We need a cover that clamps a motor's front bearing and carries its shaft seal. Datum is the motor's mounting face; rearward is positive.

It sits in a recess 94 mm across, open to the front, with its floor at +1.2. Beyond it a 52 mm bore, with an O-ring at its mouth, holds the bearing, whose outer ring rests on a shoulder at +20.5. The ring may be 14.88 to 15 mm wide, and at 15 mm it starts at +5.5. The ring must be held tight at either width against a 460 N forward pull. Four M4 threads wait in the floor on an 80 mm circle at 45°.

The seal is 45 mm outside and 7 mm wide, on a 25 mm shaft. A circlip turns inside radius 16.5, from +4.3 to +5.5. The coupling may begin at -8, so screw heads must stay behind that. Oil and coolant reach the front. Service has to lift the cover without prying. 30,000 a year.

Clamping decides the back face. It stands at +1.0, 0.2 mm short of the recess floor when the nose touches a full-width ring. The screws pull across that gap, and a ring 0.12 mm narrower still leaves 0.08 mm, so the nose always bears first.

I die-cast the cover in A380 and turn only the back, the nose and the seal's bore. The nose is 51.94 mm across, an easy fit in the bearing's bore, and squeezes the O-ring. A 41 mm opening behind the seal clears the circlip.

The plate is 6.5 mm thick, so eight stepped pockets, 2 and 4 mm deep, thin it. Four slim ribs and four wide ones remain; the wide ones carry the screws. The heads sit on 2.2 mm of metal and end below the front face.

Two M3 threads on a 78 mm circle run through the plate. Screws turned into them push on the recess floor and lift the cover.

The part in CadQuery (millimetres):

```python
"""Front cover."""

from math import hypot, radians, sqrt, tan
import cadquery as cq

PILOT_H = 6
STOCK = 0.6  # on faces that are machined
LEAD_IN = 0.4
SPIGOT_PLAY = 0.06  # off the diameter of the nose, which carries no bearing
CORE_DRAFT = 3
CLEARANCE = {3: 3.4, 4: 4.5, 5: 5.5}
COVER_D, COVER_FACE, COVER_SEAT = 92, -5.5, 1
HUB_D = 52.5
POCKET_R, STEP_R, POCKET_DEPTH, POCKET_DRAFT, POCKET_CORNER, POCKET_BLEND = 42, 34.8, 2, 12, 1.4, 0.6
RIB_W, SCREW_RIB_W = 4.8, 14.5
COVER_CIRCLE, HEAD_RECESS, HEAD_SEAT = 80, 8.6, -1.2
JACK_CIRCLE, JACK_ANGLE, JACK_SINK_D = 78, 18, 3.6
SEAL_D, SEAL_W, WEB_BORE = 45, 7, 41
FRONT_BEARING = (25, 52, 15)
FRONT_BEARING_AT = 5.5


def slope(height, angle):
    return height * tan(radians(angle))


def turned(points):
    """A half section through (radius, z), revolved about z."""
    return cq.Workplane("XZ").polyline(points).close().revolve(360, (0, 0, 0), (0, 1, 0))


def spigot(d, root, end):
    """A spigot from its end to its root."""
    r, way = d / 2, 1 if root > end else -1
    return [(r - LEAD_IN, end), (r, end + way * LEAD_IN), (r, root)]


SEAL_SEAT = COVER_FACE + SEAL_W
COVER_BACK = [(WEB_BORE / 2 - 1, FRONT_BEARING_AT), *spigot(FRONT_BEARING[1] - SPIGOT_PLAY, COVER_SEAT, FRONT_BEARING_AT), (COVER_D / 2 + 6, COVER_SEAT)]
COVER_SEAL_BORE = [(SEAL_D / 2 + 0.3, -PILOT_H), (SEAL_D / 2, 0.7 - PILOT_H), (SEAL_D / 2, SEAL_SEAT), (WEB_BORE / 2 - 1.5, SEAL_SEAT)]


def pocket_outline(outer, inset):
    """One of the eight pockets, between a plain rib along x and a screw rib."""
    y = RIB_W / 2 + inset
    x = y + (SCREW_RIB_W / 2 + inset) * sqrt(2)
    return (
        cq.Sketch()
        .polygon([(x, y), (x + COVER_D, y), (x + COVER_D, y + COVER_D), (x, y)])
        .circle(outer, mode="i")
        .circle(HUB_D / 2 + 0.55 + inset, mode="s")
        .vertices()
        .fillet(POCKET_CORNER)
    )


def cover_pocket():
    lean, floor = slope(POCKET_DEPTH, POCKET_DRAFT), COVER_FACE + POCKET_DEPTH
    step = (
        cq.Workplane("XY", origin=(0, 0, floor))
        .placeSketch(pocket_outline(STEP_R, lean + POCKET_BLEND))
        .extrude(POCKET_DEPTH, taper=POCKET_DRAFT / 2)
    )
    return (
        cq.Workplane("XY", origin=(0, 0, COVER_FACE))
        .placeSketch(pocket_outline(POCKET_R, 0))
        .extrude(POCKET_DEPTH, taper=POCKET_DRAFT)
        .faces(">Z").edges().fillet(POCKET_BLEND)
        .union(step)
        .faces(">Z").edges().fillet(POCKET_BLEND)
    )


def front_cover_casting():
    back, end, nose = COVER_SEAT + STOCK, FRONT_BEARING_AT + STOCK, FRONT_BEARING[1] / 2
    cover = turned([
        (SEAL_D / 2 - 0.3, -PILOT_H), (HUB_D / 2 - 0.4, -PILOT_H), (HUB_D / 2, COVER_FACE), (COVER_D / 2 - 0.4, COVER_FACE), (COVER_D / 2, COVER_FACE + 0.4), (COVER_D / 2 + 0.25, back),
        (nose + STOCK, back), (nose + 0.3, end), (WEB_BORE / 2, end), (WEB_BORE / 2 - 0.3, SEAL_SEAT - STOCK), (SEAL_D / 2 - 0.8, SEAL_SEAT - STOCK)])

    pocket = cover_pocket()
    for side in (pocket, pocket.mirror("XZ")):
        for turn in (0, 90, 180, 270):
            cover = cover.cut(side.rotate((0, 0, 0), (0, 0, 1), turn))

    depth = HEAD_SEAT - COVER_FACE
    recesses = (
        cq.Workplane("XY", origin=(0, 0, COVER_FACE))
        .polarArray(COVER_CIRCLE / 2, 45, 360, 4)
        .circle((HEAD_RECESS - 0.4) / 2 + slope(depth, CORE_DRAFT))
        .extrude(depth, taper=CORE_DRAFT)
    )
    return (
        cover.cut(recesses)
        .edges()
        .filter(lambda e: abs(e.Center().z - COVER_FACE) < 1e-4 and hypot(e.Center().x, e.Center().y) > 1)
        .fillet(POCKET_BLEND)  # the ribs' edges
    )


cover = (
    front_cover_casting()
    .cut(turned([*COVER_BACK, (COVER_BACK[-1][0], 9), (COVER_BACK[0][0], 9)]))
    .cut(turned([(0, -PILOT_H), *COVER_SEAL_BORE, (0, SEAL_SEAT)]))
)

cover = (
    cover.copyWorkplane(cq.Workplane("XY", origin=(0, 0, COVER_SEAT)))
    .polarArray(COVER_CIRCLE / 2, 45, 360, 4)
    .hole(CLEARANCE[4])
)

# M3, to jack the cover out
pocket_floor = cq.Plane(origin=(0, 0, COVER_FACE + POCKET_DEPTH), xDir=(1, 0, 0), normal=(0, 0, -1))
cover = (
    cover.copyWorkplane(cq.Workplane(pocket_floor))
    .polarArray(JACK_CIRCLE / 2, -JACK_ANGLE, 360, 2)  # seen from the front, so the angle is negative
    .cskHole(3, JACK_SINK_D, 90)
)

result = cover
```
